This is the moving table of a slider. Heights are from the bed, lengths from its middle.

- Tool plate at height 40: M4 on 24 along x 28 across, two 3 mm pins at 0, ±14.
- It reaches through a slot 11 wide (heights 30.5 to 32.5, edges rounded at R1 below and R0.6 above; from there to 33 it is 12.9 wide) into a cavity 23 wide.
- Two guide blocks, 39.9 x 20, tops at 15.5, centres 40 apart, M3 threads 3 deep on 16 x 15.
- Ball nut (8 mm screw) at height 24: body 14 x 13, flange 8.4 high against the motor end, a nose 14 across that stands 7.5 past that end, four M2 on an 18.4 circle, 14 degrees above and below horizontal. Bumper ring, 14 across, at the other end, standing 5 past it.
- A still steel band, 16 x 0.1, crosses at height 36.6.
- At both ends of the load face: band guides 4.5 long standing at height 32, and holders on M2 screws 14.4 either side, height 36.3.

Loads: 20 N m roll or 10 N m pitch. 10,000 a year.

Roll must pass from a 40 mm face through an 11 mm slot, so the neck is 10 wide, with 0.5 clear each side, and blended at R2 under the face. Over 40 mm it sees only 30 MPa. The blank is a 6061-T6 extrusion that already has the band's passage, 17 x 1.5, then milled from four sides and anodised.

The foot is 22 wide and 49 long. Below it a 62 mm sole forms thin toes, so the blocks' outer bolts go in from above, clear of the load face. The nut's nose and the bumper reach below the toes' tops, so the nut's bore and the bumper's seat run on through the toes as grooves that leave 1.5 at the middle. At full roll a bolt pulls 570 N and bends its half toe, 11 x 2.5 less half the groove (section modulus 9.1 mm³), over 3.5 mm to 220 MPa, below the yield of 240. Toes 2.3 thick (8.0 mm³) would see about 250 MPa and yield. At 2.5 the bolts' heads, 1.65 high, are still 0.15 clear under the nut's flange. A shoulder 1.5 high on the sole squares both blocks.

The nut's bore is 13.5 deep, and a 9 mm tunnel clears the screw beyond it. The holders' threads stop at 4.9, 1.1 short of the M4 holes.

The part in build123d (millimetres):

```python
"""Table."""

from math import cos, radians, sin
from build123d import *

WIDTH, HEIGHT = 40, 46
AXIS_Z = 24
CLEAR = {2: 2.4, 2.5: 2.9, 3: 3.4}  # clearance holes by thread
BED_Z = 5.5
BLOCK_W = 20
BLOCK_H = 10
BLOCK_PITCH = 40
BLOCK_HOLES = [(x, y) for x in (-8, 8) for y in (-7.5, 7.5)]
TABLE_L, TABLE_Z, TABLE_UNDER, TABLE_CHAMFER = 40, 40, 33.5, 0.7
WORK_HOLES = [(x, y) for x in (-12, 12) for y in (-14, 14)]  # M4
DOWEL_D, DOWEL_HOLES, HOLE_CHAMFER = 3, [(0, -14), (0, 14)], 0.2
DOWEL_DEPTH = 4  # blind, reamed to 0.5 short of the floor, for pins ISO 2338
FOOT_L, FOOT_W, FOOT_Z, FOOT_TOP = 49, 22, BED_Z + BLOCK_H, 30
SOLE_L, TOE_Z = 62, FOOT_Z + 2.5  # the toes take each block's outer screws, clear of the load face
TOE_HOLES = [(way * (BLOCK_PITCH / 2 + x), y) for way in (-1, 1) for x, y in BLOCK_HOLES if x > 0]
DATUM_H = 1.5  # shoulder for the blocks' datum sides
NECK_W, NECK_TOP, NECK_R, ROOT_R, TUNNEL_D = 10, 32, 2, 1.4, 9
PASSAGE_W, PASSAGE_H, PASSAGE_Z = 17, 1.5, 36  # the band runs through it
KEEL_W, KEEL_H = 6, 1.6  # a groove along the passage stiffens the die's mandrel
HOLDER_TAP, NUT_TAP = 4.9, 6.5  # depths of the M2 holes
HOLDER_HOLES = [(y, 36.3) for y in (-14.4, 14.4)]
CORNER_R = 0.5
NUT_D = 14
NUT_L = 13
NUT_CIRCLE = 18.4
NUT_ANGLE = 14
NUT_SEAT = NUT_L + 0.5
NUT_HOLES = [(s * NUT_CIRCLE / 2 * cos(radians(a)), AXIS_Z + NUT_CIRCLE / 2 * sin(radians(a)))
             for s in (-1, 1) for a in (-NUT_ANGLE, NUT_ANGLE)]
BUMPER_D = 14
BUMPER_SEAT = 1
BUMPER_SEAT_D = BUMPER_D + 0.1


def across(x):
    """The cross plane at x; its sketch coordinates are y and z."""
    return Plane.YZ.offset(x)


def facing(x, points, way=1):
    """Places on a cross face that looks toward the motor (1) or away from it (-1)."""
    return [Location((x, y, z), (0, 90 * way, 0)) for y, z in points]


def on_axis(x, way=1):
    return facing(x, [(0, AXIS_Z)], way)[0]


def symmetric(half):
    """A closed outline from the corners of its right half."""
    return half + [(-y, z) for y, z in reversed(half)]


def corners(sketch, *points):
    """The corners of a symmetric sketch at these points and at their mirror images."""
    return [v for v in sketch.vertices() if any(abs(abs(v.X) - y) + abs(v.Y - z) < 0.01 for y, z in points)]


def table_section(stock=0):
    side, foot, neck, datum = WIDTH / 2, FOOT_W / 2, NECK_W / 2, BLOCK_W / 2 - stock
    with BuildSketch() as passage:
        Polygon(*symmetric([(KEEL_W / 2 - KEEL_H, PASSAGE_Z - KEEL_H), (KEEL_W / 2, PASSAGE_Z), (PASSAGE_W / 2, PASSAGE_Z),
                            (PASSAGE_W / 2, PASSAGE_Z + PASSAGE_H)]), align=None)
        fillet(passage.vertices(), 0.7)
    with BuildSketch() as section:
        Polygon(*symmetric([(foot, FOOT_Z - stock), (foot, FOOT_TOP), (neck, FOOT_TOP), (neck, TABLE_UNDER),
                            (side, TABLE_UNDER), (side, TABLE_Z + stock)]), align=None)
        with Locations((-foot, FOOT_Z - DATUM_H)):
            Rectangle(foot - datum, DATUM_H, align=Align.MIN)
        chamfer(corners(section, (side, TABLE_Z + stock)), TABLE_CHAMFER + stock)
        fillet(corners(section, (foot, FOOT_TOP), (side, TABLE_UNDER)), CORNER_R)
        fillet(corners(section, (neck, FOOT_TOP)), ROOT_R)
        fillet(corners(section, (neck, TABLE_UNDER)), NECK_R)
        add(passage.sketch, mode=Mode.SUBTRACT)
        with Locations((0, AXIS_Z)):
            Circle(TUNNEL_D / 2, mode=Mode.SUBTRACT)
    return section.sketch


section = table_section()
with BuildPart() as table:
    extrude(across(0) * section, SOLE_L / 2, both=True)
    with BuildSketch(Plane.XZ) as side:
        Polygon(*symmetric([(SOLE_L, 0), (SOLE_L, TOE_Z), (FOOT_L / 2, TOE_Z), (FOOT_L / 2, NECK_TOP),
                            (TABLE_L / 2, NECK_TOP), (TABLE_L / 2, HEIGHT)]), align=None)
        fillet(corners(side, (FOOT_L / 2, TOE_Z)), CORNER_R)
    extrude(amount=WIDTH, both=True, mode=Mode.INTERSECT)
    with Locations((0, 0, TABLE_Z)):
        with Locations(*WORK_HOLES):
            CounterSinkHole(4 / 2, 4 / 2 + HOLE_CHAMFER, counter_sink_angle=90)
        with Locations(*DOWEL_HOLES):
            CounterSinkHole(DOWEL_D / 2, DOWEL_D / 2 + HOLE_CHAMFER, DOWEL_DEPTH, 90)
    with Locations(*TOE_HOLES):
        Hole(CLEAR[3] / 2)
    with Locations(on_axis(-FOOT_L / 2, -1)):
        CounterBoreHole(TUNNEL_D / 2, BUMPER_SEAT_D / 2, BUMPER_SEAT)
    with Locations(on_axis(FOOT_L / 2)):
        Hole(NUT_D / 2, NUT_SEAT)
    with Locations(*facing(FOOT_L / 2, NUT_HOLES)):
        Hole(2 / 2, NUT_TAP)
    for way in (-1, 1):
        with Locations(*facing(way * TABLE_L / 2, HOLDER_HOLES, way)):
            Hole(2 / 2, HOLDER_TAP)

result = table.part
```
